A telescope ram inside the boom is anchored at its foot by a 25 mm cross pin. Two equal lugs, one each side of the ram's eye, carry that pin. The lug is yours.

The datum is the front face of the boom's 12 mm end plate. The pin lies 35 mm ahead of it, on the boom's centre line. The eye is 28 mm wide and needs 3 mm of float to each side. The ram's body widens 68 mm ahead of the plate. The end plate has four 11 mm holes in a 54 mm square about the centre line, reached only from behind.

The ram pushes on the pin with up to 39 kN and pulls with 20 kN. The lugs must come off with the ram. At 200 machines a year that makes 400 lugs.

Since the end plate can only be reached from behind, the lug takes its screws in its own edge. That asks for thick plate: 20 mm S355 leaves 5 mm on each side of an M10 thread. The two threads are 54 mm apart and 22 mm deep. Centred on the hole pattern, a pair of lugs stands 34 mm apart, which gives the 28 mm eye its float.

Pushing, the ram presses the lug's 80 mm foot flat against the end plate. Pulling puts 5 kN on each of four screws. In the reamed 25 mm hole the pin bears with 39,000 / (2 × 25 × 20) = 39 MPa.

A 28 mm radius round the pin ends the lug 63 mm from the plate, 5 mm short of the ram's body. Rounded shoulders beside it keep metal round the ends of the threads. It is laser-cut, tapped, reamed and zinc plated.

CAD program (FreeCAD, mm):

```python
"""Ram lug."""

import math
import FreeCAD as App
import Part
from FreeCAD import Vector

PITCH = {3: 0.5, 4: 0.7, 5: 0.8, 6: 1, 8: 1.25, 10: 1.5, 12: 1.75, 16: 2, 20: 2.5}
ROLLER_PIN = 25
MID_ROD_BOLTS = (54, 54)
RAM_LUG_T = 20
RAM_PIN_AT = 35
X = Vector(1, 0, 0)


def polar(r, angle, about):
    return about + Vector(r * math.cos(math.radians(angle)), r * math.sin(math.radians(angle)), 0)


def arc(centre, r, start, end):
    return Part.Arc(*(polar(r, a, centre) for a in (start, (start + end) / 2, end))).toShape()


def line(a, b):
    return Part.LineSegment(a, b).toShape()


def tapped(shape, point, way, m, depth):
    """A blind thread, drilled three pitches deeper."""
    core, deep = m - PITCH[m], depth + 3 * PITCH[m]
    shape = shape.cut(Part.makeCylinder(m / 2, depth, point, way))
    shape = shape.cut(Part.makeCylinder(core / 2, deep, point, way))
    return shape.cut(Part.makeCone(core / 2, 0, 0.3 * core, point + way * deep, way))


half = MID_ROD_BOLTS[0] / 2
low = Vector(RAM_PIN_AT, -half - 3, 0)
pin = Vector(RAM_PIN_AT, 0, 0)
high = Vector(RAM_PIN_AT, half + 3, 0)
# The flanks are tangent to the corner rounds and the eye
lean = math.degrees(math.asin((28 - 10) / (half + 3)))

outline = Part.Wire([
    line(Vector(0, half + 13, 0), Vector(0, -half - 13, 0)),
    line(Vector(0, -half - 13, 0), polar(10, -90, low)),
    arc(low, 10, -90, -lean),
    line(polar(10, -lean, low), polar(28, -lean, pin)),
    arc(pin, 28, -lean, lean),
    line(polar(28, lean, pin), polar(10, lean, high)),
    arc(high, 10, lean, 90),
    line(polar(10, 90, high), Vector(0, half + 13, 0)),
])
lug = Part.Face(outline).extrude(Vector(0, 0, RAM_LUG_T))
lug = lug.cut(Part.makeCylinder(ROLLER_PIN / 2, RAM_LUG_T + 2, pin - Vector(0, 0, 1)))
for v in (-half, half):
    lug = tapped(lug, Vector(0, v, RAM_LUG_T / 2), X, 10, 22)

result = lug
Part.show(result)
```
